Behind a printer's front door, the ends of its toner-fixing rollers and the live 230 V end of their heater lamp come through a steel plate and must be covered from fingers. The cover also stops the lamp from sliding out. Take the lower roller's axis on the plate's outer face as datum. A bearing housing 44 mm wide reaches from 43 below to 50 above, and 12.5 out. The turning shaft end carries a 28 mm clip and reaches 17.5 out. The lamp's 12 mm end lies 29 above and reaches 25.7 out. Its lead returns through a 17 mm bushing 62 above. The plate has 2.8 mm holes 36 to each side, 45 above. The door's rim passes 35 out. The roller behind runs at up to 190 °C. One per printer, 12,000 a year.

Heat and mains voltage choose the material: glass-filled PBT, V0 grade, which insulates, resists flame and keeps its shape near the hot roller. It is injection moulded through an edge gate with a 2 mm wall.

The shape is a closed box without vents, so no finger or dropped clip reaches the live end. At the plate it is 56 mm wide and runs from 48 mm below the datum to 76 above. That takes in the housing and also the lead's bushing, so the live lead never leaves the cover.

At 28 mm deep it has 26 mm inside. The lamp's end is 25.7 mm out, so it can move only 0.3 mm before the cap stops it, and the door still clears the cap by 7 mm. Two ears, 2 mm thick, carry 3.5 mm tapping screws beside the box, where a driver reaches them straight from the front. The sides have 1 degree of draft and the outer edge is rounded to 3 mm.

The model, in CadQuery:

```python
"""Fuser cap. Keeps the lamp in, and fingers off its live end, its lead and the hot parts behind the door.

Drawn from the datum on the plate's outer face: y points up in the printer, and z out of the plate.
"""

import cadquery as cq

WALL = 2
DRAFT = 1
CLEAR = 4.5
CAP_SCREWS = [(-36, 45), (36, 45)]


def fuser_cap_form(w):
    """Narrows outwards from the plate to a rounded edge. With w: the room inside a wall of that thickness."""
    outline = cq.Sketch().rect(56 - 2 * w, 124 - 2 * w).vertices().fillet(10 - w)
    return (
        cq.Workplane("XY", origin=(0, 14, 0))
        .placeSketch(outline)
        .extrude(28 - w, taper=DRAFT)
        .faces(">Z")
        .edges()
        .fillet(3 - w)
    )


flange = (
    cq.Workplane("XY", origin=(0, CAP_SCREWS[0][1], 0))
    .box(86, 14, 2, centered=(True, True, False))
    .edges("|Z")
    .fillet(4)
    .faces(">Z")
    .workplane(origin=(0, 0, 2))
    .pushPoints(CAP_SCREWS)
    .hole(CLEAR)
)

result = flange.union(fuser_cap_form(0)).cut(fuser_cap_form(WALL))
```
